A heavy-lift quadcopter needs a fixed 13-inch (330 mm) propeller that turns clockwise seen from above. Two go on each aircraft, 4,000 a year.

- Thrust: 47 N at 9,600 rpm, for at most 1.3 N m.
- Datum: the hub's lower face, on the axis. It sits on a flat 16 mm seat with radial serrations from about 3.7 mm radius outward, which carry the torque.
- Shaft through the hub: 5.96 mm. Hub height: 12 mm, clamped by a 12 mm washer and an M6 nut.
- The motor's bell, 49 mm across, lies just below the seat's level, so the blades must stay above the datum.
- It must run smoothly after light balancing, survive grass and small knocks, and be cheap enough to sell as a spare.

47 N from a 330 mm disc draws air through it at about 15 m/s. A pitch of about 8 inches advances 32 m/s at 9,600 rpm, so the blades still bite with that inflow. I use three blades, about 25 mm wide at their broadest.

Glass-filled nylon is stiff, tough and mouldable at a spare part's price. Each blade weighs about 9 g with its centre at 70 mm, and pulls with some 640 N at full speed. Its thickness therefore falls from about 3.6 mm at the root (4.2 mm measured along the axis) to 1 mm at the tip. Both edges end in a 0.6 mm land, because a knife edge would not fill.

The hub is 21 mm across and 12 mm high. Ring grooves 4 mm deep from each face avoid a thick lump that would sink and upset the balance. They leave a 12.6 mm boss, which takes the nut's clamp and the serrations' bite. Walls have 1° of draft, and the 6 mm bore has a lead-in below.

The part in CadQuery (millimetres):

```python
"""Propeller CW."""

import math
import cadquery as cq

PROP_D, BLADES, PROP_HUB_D, PROP_HUB_H, PROP_BORE = 330, 3, 21, 12, 6
PROP_BOSS_D, PROP_RIM_BORE, PROP_GROOVE, DRAFT = 12.6, 16.6, 4, 1
BLADE_LAND = 0.6  # the edges are blunt enough to fill
BLADE_ROWS = [(7, 5.4, 9.6, 5.8, 3.4, 4.2), (20, 6.4, 11.4, 9, 2.4, 4.2), (35, 7.5, 12.8, 12.3, 1.4, 4), (50, 8.2, 13.4, 13.8, 1.6, 3.7),
              (70, 8.6, 13.4, 14.4, 3.4, 3.3), (90, 8.5, 13.1, 13.3, 5.3, 2.9), (110, 8, 12.6, 11, 7, 2.5), (130, 7.1, 12, 8.2, 8.3, 2.1),
              (148, 5.8, 11.4, 5.8, 9.1, 1.6), (159, 4.6, 11, 4.3, 9.5, 1.3), (PROP_D / 2 - 0.1, 2.8, 10.6, 2.6, 9.8, 1)]
AEROFOIL = [(0.03, 0.28, 0.1), (0.12, 0.58, 0.15), (0.33, 0.85, 0.14), (0.6, 0.68, 0.08), (0.85, 0.3, 0.03)]
PROP_LEAD_IN = 0.5


def turned(points):
    """A closed section revolved about the Z axis."""
    return cq.Workplane("XZ").polyline(points).close().revolve(360, (0, 0, 0), (0, 1, 0))


def blade_section(row, hand):
    """hand: 1 turns anticlockwise seen from above, -1 clockwise. Both edges end in a narrow land."""
    r, ahead, lead_z, behind, trail_z, thick = row
    camber, land = thick - BLADE_LAND, BLADE_LAND / 2

    def at(share, rise):
        return (hand * (ahead - share * (ahead + behind)), lead_z + share * (trail_z - lead_z) + rise)

    shares = [0, *[math.sqrt(s) for s, _, _ in AEROFOIL], 1]
    upper = [at(0, land), *[at(s, land + up * camber) for s, up, _ in AEROFOIL], at(1, land)]
    lower = [at(0, -land), *[at(s, -land - down * camber) for s, _, down in AEROFOIL], at(1, -land)]
    return (
        cq.Workplane("YZ", origin=(r, 0, 0))
        .spline(upper, parameters=shares)
        .lineTo(*lower[-1])
        .spline(lower[::-1], parameters=[1 - s for s in reversed(shares)])
        .close()
        .val()
    )


def propeller(hand):
    lean, taper = [depth * math.tan(math.radians(DRAFT)) for depth in (PROP_GROOVE, PROP_HUB_H / 2)]
    hub, boss, rim, bore = PROP_HUB_D / 2, PROP_BOSS_D / 2, PROP_RIM_BORE / 2, PROP_BORE / 2
    blade = cq.Solid.makeLoft([blade_section(row, hand) for row in BLADE_ROWS])
    blades = [blade.moved(cq.Location((0, 0, 0), (0, 0, 1), i * 360 / BLADES)) for i in range(BLADES)]

    body = turned([(0, 0), (-hub + taper, 0), (-hub, PROP_HUB_H / 2), (-hub + taper, PROP_HUB_H), (0, PROP_HUB_H)])
    part = cq.Workplane(obj=body.val().fuse(*blades).clean())
    for face, floor in ((0, PROP_GROOVE), (PROP_HUB_H, PROP_HUB_H - PROP_GROOVE)):  # the hub is cored from both sides
        part = part.cut(turned([(boss, face), (rim, face), (rim - lean, floor), (boss + lean, floor)]))
    return part.cut(turned([(0, 0), (bore + PROP_LEAD_IN, 0), (bore, PROP_LEAD_IN), (bore, PROP_HUB_H), (0, PROP_HUB_H)]))


result = propeller(-1)
```
